- Outer skin of a C-shaped mug heater. Two jaws wind it tight round the mug, and it must spring open again.
- Datum: its lowest outside line, x forward, z up, heater open.
- Front jaw strip: upright face at x 31, screw line at z 102.5. Rear strip: screw line at (-59.5, 98.6), top leaning back 18 degrees. Both hold the shell with M4 screws 16.5 and 49.5 mm to each side of the middle.
- Inside lies a lining 8.8 mm thick and 114 mm wide, round mugs of 75 to 90 mm.
- The lead's moulded boot is held by two M3 screws, 4.5 mm from the left edge (looking forward, +y) and 20 mm apart, centred 42 mm round from the lowest line toward the front.
- Jaw force: 350 N in use. A forced closing may spoil the part.
- The lining's inner face reaches 200 °C.
- 2,000 a year, plus spares, as it wears.

The shell has to bend at every mug and come back, so it must be thin and hard: 0.4 mm spring stainless 301. Wound from its rear radius of 64.5 mm to about 45 mm for the smallest mugs, it sees 195,000 x 0.2 x (1/45 - 1/64.5) = 262 MPa, well within spring temper.

Open, it is two arcs that meet at the bottom, 53 mm in radius at the front and 64.5 mm at the rear, which leaves the mouth wide. Each arc turns through a 2 mm bend into a flat flange about 10 mm long that meets its jaw strip squarely, the rear one leaning 18 degrees.

The blank is laser cut with eight 4.5 mm holes in the flanges and two 3.4 mm holes for the boot. The flanges are folded first, then the sheet is rolled. Polishing breaks the edges. The flange roots are the most stressed places and set the shell's life.

The model, in OpenSCAD:

```openscad
// Heater shell.

$fn = 96;
ARC_STEP = 1;  // degrees per facet of the shell's arcs

CLEAR_M3 = 3.4;
CLEAR_M4 = 4.5;

ROCKER_PIVOT = [183.5, 32.5];
TILT = 18;  // the rear jaw's lean in degrees, heater open
HEAD_AT = [-38.5, 117.5];
JAW = 11;
JAW_OUT = 26;
FIXED_JAW_AT = [252.5, 148.5];
PEG_HEX = 6;
PEG_DROP = 1;
HEATER_L = 114;
HEATER_AT = [208, 45];
FRONT_R = 53;
REAR_R = 64.5;
SHELL_T = 0.4;
SHELL_BEND = 2;
STRIP_T = 2;
STRIP_PITCH = 33;
FLANGE_OUT = JAW / 2 + PEG_HEX + STRIP_T;
FLANGE_UP = 4.5;
PEGS_X = [-1.5 * STRIP_PITCH, 1.5 * STRIP_PITCH];
NUTS_X = [-STRIP_PITCH / 2, STRIP_PITCH / 2];
BOOT_ANGLE = 45;
BOOT_FOOT = 9;
BOOT_SCREWS = [-11, 11];

function polar(r, angle, centre = [0, 0]) = centre + r * [cos(angle), sin(angle)];

function reverse(list) = [for (i = [len(list) - 1 : -1 : 0]) list[i]];

// Where a point of a plate lies when the plate is turned about its pivot.
function carried(point, pivot, turn) =
    polar(norm(point), atan2(point[1], point[0]) + turn, pivot);

// A plane is [(x, z), angle]: it faces along the angle, with its own y upward.
function upward(angle) = sign(cos(angle)) * [-sin(angle), cos(angle)];

function shifted(plane, up, out) =
    [plane[0] + up * upward(plane[1]) + out * polar(1, plane[1]), plane[1]];

SCREW_AXIS = [carried(HEAD_AT, ROCKER_PIVOT, TILT), TILT];
JAWS = [[FIXED_JAW_AT, 180], shifted(SCREW_AXIS, 0, JAW_OUT)];
FLANGES = [for (jaw = JAWS) shifted(jaw, -PEG_DROP, FLANGE_OUT)];

// Where an arc runs into its flange: the flange's straight length below the screws, and the angle of the bend.
function shell_end(flange, radius) =
    let (
        centre = HEATER_AT + [0, radius] - flange[0],
        reach = radius + SHELL_BEND,
        across = centre * polar(1, flange[1]) + SHELL_BEND
    )
    [-centre * upward(flange[1]) - sqrt(pow(reach, 2) - pow(across, 2)), acos(across / reach)];

FRONT_END = shell_end(FLANGES[0], FRONT_R);
FRONT_DROP = FRONT_END[0];
FRONT_BEND = FRONT_END[1];
REAR_END = shell_end(FLANGES[1], REAR_R);
REAR_DROP = REAR_END[0];
REAR_BEND = REAR_END[1];

// (radius at the outer face, degrees) or (0, length), from the bottom outward
FRONT_RUNS = [[FRONT_R, 90 + FRONT_BEND], [-SHELL_BEND, FRONT_BEND], [0, FRONT_DROP + FLANGE_UP]];
REAR_RUNS = [[REAR_R, 90 + REAR_BEND - TILT], [-SHELL_BEND, REAR_BEND], [0, REAR_DROP + FLANGE_UP]];

// The points along the runs, at a level inside the outer face. way: 1 to the front, -1 to the rear.
function trace(runs, way, level, at, heading, i = 0) =
    i == len(runs) ? [] :
    let (radius = runs[i][0], size = runs[i][1])
    radius == 0 ?
        let (end = polar(size, heading, at))
        concat([end], trace(runs, way, level, end, heading, i + 1))
    :
        let (
            r = abs(radius - level),
            turn = size * sign(way * radius),
            side = 90 * sign(turn),
            centre = polar(r, heading + side, at),
            steps = ceil(size / ARC_STEP),
            arc = [for (k = [1 : steps]) polar(r, heading - side + turn * k / steps, centre)]
        )
        concat(arc, trace(runs, way, level, arc[steps - 1], heading + turn, i + 1));

// One face of the sheet, from the rear flange's top to the front flange's top.
function sheet_face(level) = concat(
    reverse(trace(REAR_RUNS, -1, level, [0, level], 180)),
    [[0, level]],
    trace(FRONT_RUNS, 1, level, [0, level], 0)
);

module shell_profile() {
    polygon(concat(sheet_face(0), reverse(sheet_face(SHELL_T))));
}

// A hole through the sheet, square to a plane.
module hole(plane, y, d) {
    translate([plane[0][0], y, plane[0][1]])
        rotate([0, 90 - plane[1], 0])
            cylinder(h = 4 * SHELL_T, d = d, center = true);
}

module shell() {
    difference() {
        rotate([90, 0, 0])
            linear_extrude(height = HEATER_L, center = true)
                shell_profile();

        for (flange = FLANGES, y = concat(PEGS_X, NUTS_X))
            hole([flange[0] - HEATER_AT, flange[1]], y, CLEAR_M4);

        for (screw = BOOT_SCREWS) {
            angle = BOOT_ANGLE - 90 - screw;
            hole([polar(FRONT_R, angle, [0, FRONT_R]), angle], HEATER_L / 2 - BOOT_FOOT / 2, CLEAR_M3);
        }
    }
}

shell();
```
